Owners pull this outer shell forward off a wall-hung treat camera to refill it, and a dog may press on its top with 150 N. Taking the bottom middle of the wall face as datum (x right, y up, z forward), it closes on a 150 by 233 mm back at z 10 and slides on ribs of the body inside, whose tops lie at x ±72.5 and y 230.5 there and draw in by 2° forward; below y 32.5 the body itself forms the outside as far as z 70. The body's top, at y 229.6 at the back, has a fill hole 70 mm wide as far as z 52, with a lip of the back, at y 229.2, behind it. It must clear a 45 mm lens bezel at y 158.5, z 89.5, tilted 10° down, and let 20 mm treats out of an outlet from x −55.5 to −13.5, y 20 to 46.5, and sound from a speaker at (17.5, 37.5); two latch leaves 17 mm wide are fixed inside its side walls at y 49.5, with 16 mm buttons that come through from z 13 to 33.5. Depth may reach 120 mm; 30,000 a year.

The cover is what people see and handle, so it is white ABS from a polished injection mould, with a 2.2 mm wall. That wall leaves 0.3 mm over the ribs, so paws press it onto the body instead of bending it far. Only over the fill hole must it bear a paw itself. Round the hole it comes to rest after 1.2 to 1.6 mm. As a plate of 70 by 42 mm, held up along its edges, it then bends by another 0.17 × 150 × 42² / (2200 × 2.2³) = 1.9 mm, at some 25 N/mm² under a paw 30 mm wide; ABS yields at about 40.

The front is one arc of 232 mm radius, deepest at 107.5 mm. Edges are rounded by 10 mm. A conical dish round the lens starts at 23 mm radius, 0.5 mm clear of the bezel, and flares by 18°.

One slot, 111 by 26 mm, serves both the treats and the speaker. It is cut straight along the mould's opening direction, and its rim is rounded by 0.8 mm where treats pass.

The button notches are open at the rear edge, so they need no slide. They leave 0.3 mm round the buttons. Two ribs beside each latch's root locate it for fixing.

The model, in build123d:

```python
"""Cover."""

import math
from functools import cache
from build123d import *

WIDTH, HEIGHT, DEPTH = 150, 233, 107.5
BOW_R, BOW_Y = 232, 105  # the front is one arc, deepest at this height
EDGE_R, DRAFT = 10, 2
SEAM = 10  # depth at which the cover meets the back housing
GAP = 0.3  # between mouldings that slide past each other
SHELL = 2.2
SKIRT_Y, CHIN_Z, CHIN_R = 32.5, 70, 6  # the notch that bares the black base
SLOT_W, SLOT_Y, SLOT_R, SLOT_BEVEL, SLOT_BLEND = 111, (20, 46), 6, (4, 7), 0.8
LENS_Y, LENS_Z, LENS_TILT = 158.5, 89.5, 10
DISH_R, DISH_FLARE, DISH_BLEND = 23, 18, 1.5
LATCH_Y = 49.5
BUTTON_X = (3, 23.5)
BUTTON_W = 16
BUTTON_R = 4.5
LEAF_W = 17
ROOT_X = 40
ON_BASE = (Align.CENTER, Align.CENTER, Align.MIN)


def tan(angle):
    return math.tan(math.radians(angle))


LENS = Location((0, LENS_Y, LENS_Z), (LENS_TILT, 0, 0))


def patch(x, y, radius=0):
    """A rectangle from x[0] to x[1] and from y[0] to y[1]."""
    with BuildSketch() as outline:
        with Locations((sum(x) / 2, sum(y) / 2)):
            Rectangle(abs(x[1] - x[0]), abs(y[1] - y[0]))
        if radius:
            fillet(outline.vertices(), radius)
    return outline.sketch


def grown(sketch, amount):
    with BuildSketch() as outline:
        for face in sketch.faces():
            add(Face(face.outer_wire().offset_2d(amount, kind=Kind.INTERSECTION)) if amount else face)
    return outline.sketch


def drafted(sketch, start, end, draft=1):
    """The sketch at depth start, extruded to depth end. It narrows on the way by the draft, or widens by a negative one."""
    if draft < 0:
        return drafted(grown(sketch, abs(end - start) * tan(-draft)), end, start, -draft)
    with BuildPart() as prism:
        extrude(sketch, abs(end - start), dir=(0, 0, 1), taper=draft)
        if end < start:
            mirror(about=Plane.XY, mode=Mode.REPLACE)
    return prism.part.moved(Pos(0, 0, start))


def across(sketch, x=(-WIDTH, WIDTH)):
    """A side view, drawn in depth and height, extruded from x[0] to x[1]."""
    with BuildPart() as prism:
        extrude(Plane.ZY.offset(-x[0]) * sketch, x[1] - x[0], dir=(1, 0, 0))
    return prism.part


@cache
def skin(inset):
    """The outer form, less inset all round."""
    half = WIDTH / 2 + SEAM * tan(DRAFT) - inset
    with BuildPart() as form:
        with BuildSketch():
            with Locations((0, HEIGHT / 2)):
                Rectangle(2 * half, HEIGHT - WIDTH + 2 * half)
        extrude(amount=DEPTH + 1, taper=DRAFT)
        with Locations((0, BOW_Y, DEPTH - BOW_R)):
            Cylinder(BOW_R - inset, 2 * WIDTH, rotation=(0, 90, 0), mode=Mode.INTERSECT)
        fillet([edge for edge in form.edges() if edge.center().Z > 1], EDGE_R - inset)
    return form.part


def dish(grow, floor):
    """The cone round the lens axis, from its floor outward."""
    radius = DISH_R + grow / math.cos(math.radians(DISH_FLARE))
    with BuildPart() as cone:
        with Locations(LENS * Pos(0, 0, floor)):
            Cone(radius + floor * tan(DISH_FLARE), radius + 40 * tan(DISH_FLARE), 40 - floor, rotation=(0, 0, 90), align=ON_BASE)
    return cone.part


def skirt_notch(inset):
    """Where the cover leaves the base bare."""
    top, chin = SKIRT_Y - inset, CHIN_Z - inset
    with BuildSketch() as side:
        Polygon((-SEAM, -20), (chin, -20), (chin, top - (chin - SEAM) * tan(DRAFT)), (-SEAM, top + 2 * SEAM * tan(DRAFT)), align=None)
        fillet(side.vertices().group_by(Axis.X)[-1].sort_by(Axis.Y)[-1], CHIN_R - inset)
    return across(side.sketch)


def behind(depth):
    return drafted(patch((-WIDTH, WIDTH), (-HEIGHT, 2 * HEIGHT)), -DEPTH, depth, 0)


def button_notches():
    half, end = BUTTON_W / 2 + GAP, SEAM + BUTTON_X[1] + GAP
    with BuildSketch() as side:
        Polygon((0, LATCH_Y - half - end * tan(1)), (end, LATCH_Y - half), (end, LATCH_Y + half), (0, LATCH_Y + half + end * tan(1)), align=None)
        fillet(side.vertices().group_by(Axis.X)[-1], BUTTON_R + GAP)
    return across(side.sketch)


@cache
def make_cover():
    with BuildPart() as room:
        add(skin(SHELL))
        add(dish(SHELL, 0), mode=Mode.SUBTRACT)
        for side in (-1, 1):  # two ribs locate each latch's root
            for edge in (-1, 1):
                rib = patch((side * 66.5, side * WIDTH / 2), (LATCH_Y + edge * (LEAF_W / 2 - 0.15), LATCH_Y + edge * (LEAF_W / 2 + 1.65)))
                add(drafted(rib, DEPTH - 5, SEAM + ROOT_X + 4, 0.5), mode=Mode.SUBTRACT)
    with BuildPart() as cover:
        add(skin(0))
        add(dish(0, -6), mode=Mode.SUBTRACT)
        fillet(cover.edges(Select.LAST).filter_by(GeomType.BSPLINE), DISH_BLEND)
        with BuildSketch(Plane.XY.offset(CHIN_Z + 10)) as slot:
            half, (low, high), (wide, tall) = SLOT_W / 2, SLOT_Y, SLOT_BEVEL
            Polygon((-half, low), (half, low), (half, high - tall), (half - wide, high), (wide - half, high), (-half, high - tall), align=None)
            fillet(slot.vertices().group_by(Axis.Y)[0], SLOT_R)
            fillet(slot.vertices().filter_by_position(Axis.Y, high - tall - 1, high + 1), SLOT_R - 1)
        extrude(amount=30, mode=Mode.SUBTRACT)
        fillet([edge for edge in cover.edges(Select.LAST) if min(end.Z for end in edge.vertices()) > CHIN_Z + 11], SLOT_BLEND)
        add(room.part, mode=Mode.SUBTRACT)
        add([behind(SEAM + 0.1), skirt_notch(0), button_notches()], mode=Mode.SUBTRACT)
    return cover.part


result = make_cover()
```
